A soft rubber thumb is inflated to 200 kPa at most. Left alone it would balloon; your part has to make it curl 120° toward the palm instead, and let it straighten again.

Take z from the root face toward the tip and y toward the palm, on the thumb's axis. The rubber body is 18 mm wide with a round back of R9. Your part is cast into it, from z 1 to its end at z 59. Up to z 10 it is glued in a rigid socket. Stiff plates are glued inside at z 7 to 10 and 55 to 58. Rubber light guides, 3 mm square, run inside at x ±5.85, y 0.35 and outside at x ±6.5, y 6.4; their ends, from z 1 to 7, are 3.8 mm square with corners of R1.7. Pass between them without touching.

Five a year.

The part must be stiff round the thumb, stretchable along its back and of fixed length along the palm side. One piece of 0.5 mm nylon fabric does all three: the laser slits it flat, then it is rolled over a form.

Fourteen slits, 0.6 mm wide at 3 mm pitch from z 14, leave 2.4 mm bands. The slits spare a strip 5.4 mm wide at y 5.8, which keeps its length, so the thumb bends toward it. Before z 14 the cuff is whole, for the socket and the root plate; the last 5.4 mm are whole round the end plate.

The back has R8.85, just under the rubber's surface. The flanks rise at 30°, which takes them between the inner and outer guides.

Each band laps 5.4 mm behind the strip and is heat-sealed there. At 200 kPa it pulls with 0.2 × 3 × 8.35 = 5 N, on 5.4 × 2.4 = 13 mm² of seal.

CAD program (CadQuery, mm):

```python
"""Thumb sleeve."""

import math
import cadquery as cq

DIGIT_D = 18
DIGIT_R = DIGIT_D / 2
ROOT_L = 14  # length before the first slit
BANDS = {"Thumb": 15, "Index": 17, "Middle": 22, "Ring": 19, "Little": 13}
FABRIC_T = 0.5
BAND_PITCH, BAND_W = 3, 2.4
SLIT_W = BAND_PITCH - BAND_W
BAND_SUNK = 0.15  # the silicone stands this far proud between the bands
SLEEVE_R = DIGIT_R - BAND_SUNK
SPINE_W, SPINE_Y = 4.5, 5.8  # twice the distance of the uncut strip's one fold from the middle, and the strip's face toward the palm
LAP_GAP = 0.04  # the end of each band laps 5.4 behind the strip, and is sealed to it there
LAP_DROP = FABRIC_T + LAP_GAP
SLEEVE_SLOPE = 30  # of the flanks, which pass between the inner and the outer light guides
SLEEVE_FOLD_R = 0.75  # inside
LAP_X = SPINE_W / 2 + LAP_DROP / math.tan(math.radians(SLEEVE_SLOPE))  # the strip's free edge
CUFF_Z = 1  # the unslit cuff runs the whole depth of the socket
LENGTH = {name: ROOT_L + bands * BAND_PITCH for name, bands in BANDS.items()}
SLITS = {name: bands - 1 for name, bands in BANDS.items()}  # the last two bands are one, round the end plate


def sleeve_side(inset=0.0, drop=0.0):
    """One side of the sleeve, so far under its outer face: from the round back to the flank, and up this to a flat that lies drop behind the strip."""
    slope, r = math.radians(SLEEVE_SLOPE), SLEEVE_R - inset
    x, y = SPINE_W / 2 + (SLEEVE_FOLD_R + FABRIC_T - inset) * math.tan(slope / 2), SPINE_Y - inset
    return [(r, 0), (r, y - (r - x) * math.tan(slope)), (x + drop / math.tan(slope), y - drop)]


def mirrored(points):
    return [(-x, y) for x, y in reversed(points)]


def hoop(length):
    """The rolled fabric: from the strip's free edge once round to the end of a band."""
    first, last = sleeve_side(), mirrored(sleeve_side(0, LAP_DROP))
    first_in, last_in = sleeve_side(FABRIC_T), mirrored(sleeve_side(FABRIC_T, LAP_DROP))
    band_end = (SPINE_W / 2, SPINE_Y - LAP_DROP)
    band_end_in = (SPINE_W / 2, SPINE_Y - LAP_DROP - FABRIC_T)
    body = (
        cq.Workplane("XY", origin=(0, 0, CUFF_Z))
        .moveTo(-LAP_X, SPINE_Y)
        .polyline(first[::-1], includeCurrent=True)
        .threePointArc((0, -SLEEVE_R), last[-1])
        .polyline(last[-2::-1] + [band_end, band_end_in] + last_in, includeCurrent=True)
        .threePointArc((0, FABRIC_T - SLEEVE_R), first_in[0])
        .polyline(first_in[1:] + [(-LAP_X, SPINE_Y - FABRIC_T)], includeCurrent=True)
        .close()
        .extrude(length)
    )
    for corners, fold in (
        (first[1:] + last[:-1], SLEEVE_FOLD_R + FABRIC_T),
        (first_in[1:] + last_in[:-1], SLEEVE_FOLD_R),
    ):
        body = (
            body.edges("|Z")
            .filter(lambda e: any(math.hypot(e.Center().x - x, e.Center().y - y) < 1e-3 for x, y in corners))
            .fillet(fold)
        )
    return body


def slit():
    """The gap between two bands; it spares the strip."""
    strip = (
        cq.Workplane("XY")
        .box(LAP_X + SPINE_W / 2, FABRIC_T, SLIT_W, centered=False)
        .translate((-LAP_X, SPINE_Y - FABRIC_T, 0))
    )
    return cq.Workplane("XY").rect(2 * DIGIT_D, 2 * DIGIT_D).extrude(SLIT_W).cut(strip)


def make_sleeve(name):
    """A slit rectangle, rolled up. The bands lap behind the uncut strip on the palm side, and one stroke of a sealing bar welds them all: 5 N on 13 mm2 each at 200 kPa."""
    sleeve = hoop(LENGTH[name] - CUFF_Z)
    gap = slit()
    for k in range(SLITS[name]):
        sleeve = sleeve.cut(gap.translate((0, 0, ROOT_L + k * BAND_PITCH)))
    return sleeve


result = make_sleeve("Thumb")
```
